This bracket carries one side of a 100 g tilting camera pod on a drone's nose: 50 N in a hard landing, and 20 N at its end stop when the servo stalls; 10,000 a year. From the aircraft's centre and the arms' top face (x across, y rearward, z up), it stands on a 2.5 mm plate with its top at z −7 and covers that plate's front edge, y −132, in to x 0.5; a 2.2 tapping screw comes up at (22.5, −109), a 6 mm post at (17, −124) rises to a roof at z 28, and the tilt axis is at y −164, z 20. The pod needs a face at x 21 and, looking straight down, reaches back to y −137.5; its axle, 6.8 mm, has a 21 × 2 flange flush at x 26.5 with two M2 screws on a 14 mm circle, and its 4 mm peg, 10 mm below the axis and 1.5 deep, enters from below and swings 90° rearward and 10° forward.

The pod hangs 40 mm ahead of the post, so 50 N gives 2 N m. Two lugs round the post, 32 mm apart, take that as about 62 N each, and a single screw in the foot holds the bracket down and keeps it from turning round the post.

Glass-filled PA6 is stiff enough, and moulding gives lugs, foot and grooves in one piece. The plate is 5.5 mm thick, which buries the axle's 2 mm flange and leaves depth for M2 inserts. Away from the axis it is cored from the inside to walls of 2.2 mm.

On the inner face an arc groove, 4.8 mm wide and 2 deep, stops the peg about 3° beyond each end of its travel. A funnel below lets the peg in as the pod is lifted into place.

The foot flares outward and wraps the plate's front edge. Its own front is at y −136, which leaves 1.5 mm to the pod when it looks straight down.

The part in FreeCAD (millimetres):

```python
"""Drive cheek."""

import math
import FreeCAD as App
import Part
from FreeCAD import Vector

TAPPING_PILOT = 1.8
DRAFT, RIB_DRAFT = 1, 0.6  # of the walls, and of the lugs and the instep; the bores are straight
ARM_T = 7
BOTTOM_Y = (-132, 148)
NOSE_W = 53
STANDOFF_D = 6
STANDOFF_L = 35
STANDOFF_X, STANDOFF_YS = 17, (-124, -50, 50, 138)
FLOOR_Z = -ARM_T  # top face of the bottom plate
ROOF_Z = FLOOR_Z + STANDOFF_L  # underside of the top plate
PIVOT_Y, PIVOT_Z = -164, 20
INSERT_D = 3
JOURNAL_D = 7
FLANGE_D = 21
FLANGE_T = 2
FLANGE_PCD = 14
SEAT_PLAY = 0.4
STOP_R, STOP_D = 10, 4
TILT = (-90, 10)
CHEEK_X, CHEEK_T, CHEEK_R, CHEEK_FACET, CHEEK_RECESS = 21, 5.5, 15, 7, 2
CHEEK_BEVEL, CHEEK_WAIST = 1.2, PIVOT_Z - CHEEK_R
CHEEK_TAIL, CHEEK_WALL = -104, 2.2
FOOT_X, FOOT_Y, FOOT_Z, FOOT_EDGE = (24.2, 28), -136, -12.5, 1  # a cheek's foot flares out from its waist to its sole, just behind the chin's swing
INSTEP_END, INSTEP_Z = 0.5, (3, -4)  # it runs in under the pod, before the bottom plate's nose, and falls toward the middle
CHEEK_SCREW = (22.5, -109)
FOOT_PILOT_L = 8
FOOT_BOSS_R = 2.5
LUG_D, LUG_T, LUG_PLAY, LUG_TOP = 10, 2.6, 0.3, ROOF_Z - 0.4  # the two lugs round the standoff
BUZZER_Y = -111
BUZZER_D = 9

X, Z = Vector(1, 0, 0), Vector(0, 0, 1)
YZ = App.Rotation(Vector(1, 1, 1), 120)  # u along y, v along z
INNER = App.Placement(Vector(CHEEK_X, 0, 0), YZ)
HUB = App.Placement(Vector(CHEEK_X, PIVOT_Y, PIVOT_Z), YZ)
FRONT = App.Placement(Vector(0, PIVOT_Y, 0), App.Rotation(X, 90))  # u along x, v along z


def polar(r, angle):
    return r * math.cos(math.radians(angle)), r * math.sin(math.radians(angle))


def outline(points, place, inset=0.0):
    """A wire through corners (u, v) or (u, v, radius); an inset needs them anticlockwise."""
    runs = []
    for k, p in enumerate(points):
        here = Vector(p[0], p[1], 0)
        back, on = ((Vector(q[0], q[1], 0) - here).normalize() for q in (points[k - 1], points[(k + 1) % len(points)]))
        half = back.getAngle(on) / 2
        middle = (back + on).normalize()
        shift = inset if on.cross(back).z > 0 else -inset
        here = here + middle * (shift / math.sin(half))
        if len(p) == 2:
            runs.append([here])
            continue
        r = p[2] - shift
        run = r / math.tan(half)
        runs.append([here + back * run, here + middle * (r / math.sin(half) - r), here + on * run])
    runs = [[place.multVec(v) for v in run] for run in runs]
    edges = []
    for run, following in zip(runs, runs[1:] + runs[:1]):
        if len(run) == 3:
            edges.append(Part.Arc(*run).toShape())
        if (following[0] - run[-1]).Length > 1e-6:
            edges.append(Part.LineSegment(run[-1], following[0]).toShape())
    return Part.Wire(edges)


def both_sides(half):
    """The corners of an outline that is symmetric about its v axis."""
    return half + [(-p[0], *p[1:]) for p in reversed(half)]


def prism(points, place, along):
    return Part.Face(outline(points, place)).extrude(along)


def drafted(points, depth, angle=DRAFT):
    """A body that rises from the cheek's inner plane, and narrows as it leaves the mould; a negative depth runs against the normal."""
    end = App.Placement(Vector(CHEEK_X + depth, 0, 0), YZ)
    inset = abs(depth) * math.tan(math.radians(angle))
    return Part.makeLoft([outline(points, INNER), outline(points, end, inset)], True, True)


def oblong(u0, u1, v0, v1, *radius):
    return [(u0, v0, *radius), (u1, v0, *radius), (u1, v1, *radius), (u0, v1, *radius)]


def slot_arc(r, start, end, width):
    """A round-ended groove along an arc about the pivot."""
    h, mid = width / 2, (start + end) / 2

    def at(radius, angle, ahead=0.0):
        u, v = polar(radius, angle)
        du, dv = polar(ahead, angle + 90)
        return HUB.multVec(Vector(u + du, v + dv, 0))

    arcs = [
        Part.Arc(at(r + h, start), at(r + h, mid), at(r + h, end)),
        Part.Arc(at(r + h, end), at(r, end, h), at(r - h, end)),
        Part.Arc(at(r - h, end), at(r - h, mid), at(r - h, start)),
        Part.Arc(at(r - h, start), at(r, start, -h), at(r + h, start)),
    ]
    return Part.Face(Part.Wire([a.toShape() for a in arcs])).extrude(X * CHEEK_RECESS)


FLANGE_HOLES = [polar(FLANGE_PCD / 2, angle) for angle in (45, 225)]
HUB_END = CHEEK_X + CHEEK_T


def flare(inset=0.0):
    """The front view of a cheek's foot, or with an inset of the room inside it."""
    lean = (FOOT_X[1] - FOOT_X[0]) / (CHEEK_WAIST - FOOT_Z)
    points = [(0, FOOT_Z - 1), (FOOT_X[1] + lean - inset, FOOT_Z - 1), (FOOT_X[0] - lean - inset, CHEEK_WAIST + 1), (0, CHEEK_WAIST + 1)]
    return prism(points, FRONT, Vector(0, -PIVOT_Y, 0))


def cheek_lug(z):
    """An eye round the front standoff, from a height upward."""
    y, r, end = STANDOFF_YS[0], LUG_D / 2, STANDOFF_X - LUG_D / 2
    points = [(CHEEK_X, y - r - 0.4), (end, y - r + 0.3, r - 0.3), (end, y + r - 0.3, r - 0.3), (CHEEK_X, y + r + 0.4)]
    lug = prism(points, App.Placement(Vector(0, 0, z), App.Rotation()), Z * LUG_T)
    return lug.common(drafted(oblong(y - LUG_D, y + LUG_D, z, z + LUG_T), -LUG_D, RIB_DRAFT))


def cheek_seat():
    """Room for the bottom plate, the standoff and the screw."""
    return [
        Part.makeBox(3 * LUG_D, NOSE_W, NOSE_W, Vector(CHEEK_X - 1.5 * LUG_D, BOTTOM_Y[0] - LUG_PLAY, FLOOR_Z - NOSE_W)),
        Part.makeCylinder(TAPPING_PILOT / 2, FOOT_PILOT_L, Vector(*CHEEK_SCREW, FLOOR_Z)),
        Part.makeCylinder((STANDOFF_D + LUG_PLAY) / 2, STANDOFF_L, Vector(STANDOFF_X, STANDOFF_YS[0], FLOOR_Z)),
    ]


def cheek_hollow():
    """The pocket behind a foot's instep; its floor follows the flare."""
    hollow = drafted(oblong(BOTTOM_Y[0], CHEEK_SCREW[1] - FOOT_BOSS_R - 0.5, FLOOR_Z + LUG_T + 0.5, CHEEK_WAIST - 1, 1), CHEEK_T)
    return hollow.common(flare(CHEEK_WALL))


def cheek_pockets():
    """Either side of a rib."""
    rib, low, high, depth = BUZZER_Y - BUZZER_D / 2 - 1, CHEEK_WAIST + CHEEK_WALL, LUG_TOP - LUG_T - 0.5, CHEEK_T - CHEEK_WALL
    bays = ((PIVOT_Y + CHEEK_R + 1, rib - CHEEK_WALL), (rib, CHEEK_TAIL - CHEEK_WALL))
    return [drafted(oblong(y0, y1, low, high, 1.5), depth) for y0, y1 in bays]


def cheek_grooves():
    """The stop groove with a funnel by which the pod's peg enters it from below, and an arc that cores out the rim."""
    slot = STOP_D / 2 + SEAT_PLAY
    return [
        prism(both_sides([(slot + 2.5, -CHEEK_R - 1), (slot, 2 - CHEEK_R), (slot, -STOP_R)]), HUB, X * CHEEK_RECESS),
        slot_arc(STOP_R, 270 - TILT[1] - 1, 270 - TILT[0] + 1, 2 * slot),
        slot_arc(CHEEK_R - CHEEK_WALL - 1, 30, 230, 2),
    ]


r, f = CHEEK_R, CHEEK_FACET
nose = [(PIVOT_Y + y, PIVOT_Z + z, 2) for y, z in ((f, r), (-f, r), (-r, f), (-r, -f), (-f, -r))]
toe, heel = (FOOT_Y, FOOT_Z, FOOT_EDGE), BOTTOM_Y[0] - 0.5

foot = drafted([(FOOT_Y, CHEEK_WAIST + 0.5), toe, (CHEEK_TAIL - 1, FOOT_Z), (CHEEK_TAIL - 1, CHEEK_WAIST + 0.5)], 2 * CHEEK_T)
foot = foot.common(flare())

instep = drafted([(FOOT_Y, CHEEK_WAIST), toe, (heel, FOOT_Z), (heel, CHEEK_WAIST)], INSTEP_END - CHEEK_X, RIB_DRAFT)
instep = instep.common(prism([(0, FOOT_Z - 1), (CHEEK_X, FOOT_Z - 1), (CHEEK_X, INSTEP_Z[0]), (0, INSTEP_Z[1])], FRONT, Vector(0, -PIVOT_Y, 0)))

cheek = drafted([*nose, (CHEEK_TAIL, CHEEK_WAIST), (CHEEK_TAIL, LUG_TOP, 2), (PIVOT_Y + 22, LUG_TOP, 6)], CHEEK_T)
cheek = cheek.makeChamfer(CHEEK_BEVEL, [e for e in cheek.Edges if e.CenterOfMass.x > HUB_END - 0.01])

boss_l = FOOT_PILOT_L + 1.5
boss = Part.makeCone(FOOT_BOSS_R, FOOT_BOSS_R - boss_l * math.tan(math.radians(2 * DRAFT)), boss_l, Vector(*CHEEK_SCREW, FLOOR_Z))
cheek = cheek.fuse([foot, instep, cheek_lug(FLOOR_Z - 0.1), cheek_lug(LUG_TOP - LUG_T), boss]).removeSplitter()

cheek = cheek.cut(cheek_seat())
cheek = cheek.cut([cheek_hollow(), *cheek_pockets()])
cheek = cheek.cut(cheek_grooves())

bores = [
    Part.makeCylinder((JOURNAL_D + SEAT_PLAY) / 2, CHEEK_T, Vector(CHEEK_X, PIVOT_Y, PIVOT_Z), X),
    Part.makeCylinder((FLANGE_D + SEAT_PLAY) / 2, FLANGE_T, Vector(HUB_END - FLANGE_T, PIVOT_Y, PIVOT_Z), X),
]
for y, z in FLANGE_HOLES:  # for the flange's inserts
    bores.append(Part.makeCylinder(INSERT_D / 2, CHEEK_T, Vector(CHEEK_X, PIVOT_Y + y, PIVOT_Z + z), X))
cheek = cheek.cut(bores)

result = cheek.removeSplitter()
Part.show(result)
```
